Design the clothes rail for an open hotel wardrobe, 300 a year.

Two bought end cups hold it. Their U-shaped seats fit standard 30 x 15 mm oval section, long side upright; their floors are 1,304 mm apart, and each seat is 9 mm deep. In the middle, a bought hanger surrounds the rail with a closed loop for the same section, 0.3 mm clear all round. The rail is pushed through that loop lengthwise during assembly.

The hanger is fixed to a shelf that gives about 52 N/mm at that point and has its own load to carry, so please leave it as little of the clothes' weight as you reasonably can. Clothes weigh up to 500 N, spread evenly. Metal coat hangers scrape along the top, and damp coats drip on it. Guests see and touch it.

The fittings fix the outside at 30 x 15 mm, so only material and wall are free. A stiffer rail leaves less to the shelf. In steel with a 2 mm wall, I is 12,600 mm⁴, and the rail alone would sag 5.4 mm under 500 N, or 58 N/mm against a central force. The hanger then takes 5.4 / (1/58 + 1/52), about 150 N. The same tube in aluminium would pass on about 230 N.

Strength isn't critical. With no help from the hanger, the bending stress is 500 × 1,300 / 8 / 840 = 97 N/mm², and S235 yields at 235.

The tube is sawn square to 1,303 mm. That leaves 1 mm of end play, and even pushed to one side, the other end keeps 8 mm in its seat. The section is constant, without holes or end fittings, so it slides through the loop. Nickel plating, 10 µm thick, protects it from damp and gives a smooth surface.

The part in CadQuery (millimetres):

```python
"""Rail."""

import cadquery as cq

WIDTH = 1310
SPARE = 1
RAIL_W, RAIL_H = 15, 30  # standard 30 x 15 oval wardrobe tube
RAIL_WALL = 2  # steel, stiff enough to leave only a third of the clothes to the hanger and the top shelf
FITTING_WALL = 3
RAIL_L = WIDTH - 2 * FITTING_WALL - SPARE

result = (
    cq.Workplane("YZ")
    .slot2D(RAIL_H, RAIL_W, 90)
    .slot2D(RAIL_H - 2 * RAIL_WALL, RAIL_W - 2 * RAIL_WALL, 90)
    .extrude(RAIL_L / 2, both=True)
)
```
